Two battery packs slide side by side into a drone's bay, and something on the floor has to stop them sliding back out. Datum: the floor's top, at the packs' rear faces, y forward.

- Each pack weighs 6.7 kg, is 258 mm long and reaches from 6.5 to 110.5 mm either side of the middle.
- They come in from the rear, dragged over this part by hand, many times a day.
- To come out, a pack is lifted at its rear by the handle. The roof is 9 mm above it, but rubber trim round the roof's notches leaves 7 mm at the pack's rear. From 132 to 173 mm ahead of the datum a soft foam pad under the roof, squeezed from 12 to 9 mm, presses on the packs.
- The floor is 2.5 mm aluminium sheet, with nuts possible underneath. Behind the packs 18 mm of it is free.
- The packs' plastic cases must not be scored.
- One per aircraft, 150 a year.

A low step does the job: the pack rides over it, drops behind it, and has to be lifted to leave. I make it 4 mm high. Tipping a 258 mm pack by one degree lifts its rear by 4.5 mm, enough to clear the step, and leaves 2.5 mm under the trim. The foam pad gives way by another 2.2 mm at most.

The face toward the packs is square, so they can't climb it, and stands 0.5 mm behind them. The other side is a ramp, 7 mm long, that rises from 1 mm to full height and guides a pack up as it is pushed in. At 220 mm long, one strip serves both packs over nearly their whole width.

Acetal slides well and won't score the cases. The section is the same all along, so the piece is sawn from bevelled strip. Three M3 screws, 60 mm apart, go through to nuts under the floor; their heads are countersunk so that nothing catches.

The part in FreeCAD (millimetres):

```python
"""Pack sill. Its origin is on the floor's top at the sill's front face, 0.5 behind the packs' rear faces; y is forward.
PACK_Y, PACK_BACK, SILL_Y and SILL_SCREWS count y from the aircraft's middle."""

import FreeCAD as App
import Part
from FreeCAD import Vector

CLEAR = {2.5: 2.9, 3: 3.4, 4: 4.5, 5: 5.5, 6: 6.6, 8: 8.2}
SINK = {3: 6.8, 4: 9}  # countersinks for ISO 10642


def grid(xs, ys):
    return [(x, y) for x in xs for y in ys]


PACK = (104, 258, 118)
PACK_Y = 6.5
PACK_PLAY = 0.5
PACK_BACK = PACK_Y - PACK[1] / 2
SILL = (220, 16, 4)
SILL_RAMP = (7, 3)
SILL_Y = PACK_BACK - PACK_PLAY
SILL_SCREWS = grid((-60, 0, 60), [SILL_Y - 5])


def bore(d, depth, top):
    return Part.makeCylinder(d / 2, depth, top - Vector(0, 0, depth))


def countersunk(m, depth, top):
    high = (SINK[m] - CLEAR[m]) / 2
    sink = Part.makeCone(CLEAR[m] / 2, SINK[m] / 2, high, top - Vector(0, 0, high))
    return bore(CLEAR[m], depth, top).fuse(sink)


def sill_section():
    """Square toward the packs, with a ramp behind."""
    _, wide, high = SILL
    return [(0, 0), (0, high), (SILL_RAMP[0] - wide, high), (-wide, high - SILL_RAMP[1]), (-wide, 0)]


points = [Vector(-SILL[0] / 2, y, z) for y, z in sill_section()]
sill = Part.Face(Part.makePolygon(points + points[:1])).extrude(Vector(SILL[0], 0, 0))
for x, y in SILL_SCREWS:
    sill = sill.cut(countersunk(3, SILL[2], Vector(x, y - SILL_Y, SILL[2])))

result = sill.removeSplitter()
Part.show(result)
```
